- Holds a recoiling disposal tool beside a robot's hand: it guides the slide and anchors the buffer.
- Datum: the middle of a rail clamp's top face; x forward, y across, z away from the hand.
- Clamp: M5 threads at x ±14, y 0.
- Slide: two 16 mm rods along x, at y 16 and y -44, both at z 14. They travel 185 mm back, and the slide's cradle then stands at x 45.
- Buffer: M16 × 1.5 body along x, at y -18, z 14, locked by a nut from behind.
- Tool: axis at y -16, z 84; its thickest part reaches down to z 55.
- An accessory arm stands at y 40 with its foot at z 28; M5 threads at x ±14.
- Recoil: 520 N along x.
- Rain, dust, powder residue.
- 30 a year.

The tool pulls 70 mm above the rods, so recoil tries to tip the slide. The longer the guide, the smaller the forces on its bushes. I make the plate 120 mm long, from x -86 to 34, which stays 11 mm clear of the returning cradle. Dry bushes 15 mm long at both ends then stand 105 mm apart, and each bush bears 520 × 70 / 105 / 2 = 173 N.

The plate is 28 mm thick, so the rods run in its middle and the accessory arm's foot lands on its outer face. It is milled from aluminium 6061-T6 in two set-ups, and the long bores are drilled from the ends in a jig. A drilled hole is too loose for a pressed-in bush, so each rod's two seats are then reamed to 18 H7 in one pass, which also keeps them in line.

Pockets take out what carries nothing; round the buffer and the lower rod they leave end lugs 18 mm long. The buffer screws into the rear lug and passes the front one with clearance. The clamp's screws are sunk 14 mm from outside, and the accessory arm's from below.

The part in OpenSCAD (millimetres):

```openscad
/*
Tool plate. Stands on the rail clamp, guides the two rods and holds the buffer; z from its face. The brief's datum, the middle of the clamp's top face, lies at x 70 here.
*/

$fn = 96;
eps = 0.01;

CLEARANCE = 5.5; // M5
CAP_HEAD = 8.5;
BUSH = [16, 18, 15]; // bore, outside and length of the steel-backed bushes that guide rods run in (ISO 3547)
TOOL_RAIL_X = 70;
OUTRIGGER_Y = 40;
TOOL_RODS = [16, -44];
TOOL_PLATE_T = 28;
PLATE_X = [-16, 104];
PLATE_END = 18; // its bushes stand 105 apart
BUFFER_Y = -18;

x = TOOL_RAIL_X;
rear = PLATE_X[0];
front = PLATE_X[1];
high = TOOL_RODS[0];
low = TOOL_RODS[1];
t = TOOL_PLATE_T;
a = rear + PLATE_END;
b = front - PLATE_END;

module outline() {
    // outer corners rounded by 3, the inner one by 8
    offset(r = 3) offset(delta = -3)
        offset(r = -8) offset(delta = 8)
            polygon([
                [rear, low - 13], [front, low - 13], [front, 30],
                [x + 24, 70], [x - 24, 70],
                [x - 34, high + 13], [rear, high + 13]
            ]);
}

module span(x0, x1, y0, y1, radius) {
    hull()
        for (px = [x0 + radius, x1 - radius], py = [y0 + radius, y1 - radius])
            translate([px, py]) circle(r = radius);
}

module pocket(x0, x1, y0, y1, radius = 5.5) {
    translate([0, 0, -eps])
        linear_extrude(t + 2 * eps) span(x0, x1, y0, y1, radius);
}

// A hole along x, from x0 to x1, at half the plate's thickness
module drilled(y, d, x0, x1) {
    translate([x0, y, t / 2]) rotate([0, 90, 0]) cylinder(d = d, h = x1 - x0);
}

// Goes down from z = 0, with its head sunk
module counterbored(depth, sunk) {
    translate([0, 0, -depth - eps]) cylinder(d = CLEARANCE, h = depth + 2 * eps);
    translate([0, 0, -sunk]) cylinder(r = CAP_HEAD / 2 + 0.5, h = sunk + eps);
}

difference() {
    linear_extrude(t) outline();

    pocket(a, b, low - 20, BUFFER_Y + 9);
    pocket(a, 36, 7, 50);
    pocket(x - 18, x + 18, 50, 62);

    // clamp screws
    for (s = [1, -1])
        translate([x + s * 14, 0, t]) counterbored(t, t - 14);

    // rod bushes
    for (y = TOOL_RODS)
        drilled(y, BUSH[1], rear - eps, a + 6);
    drilled(low, BUSH[1], b - 6, front + eps);
    drilled(high, BUSH[1], 30, front + eps);

    // buffer
    drilled(BUFFER_Y, 16, rear - eps, a + 6);
    drilled(BUFFER_Y, 16.5, b - 6, front + eps);

    // outrigger screws, from below
    for (s = [1, -1])
        translate([x + s * 14, OUTRIGGER_Y, 0]) rotate([180, 0, 0]) counterbored(t, t - 14);
}
```
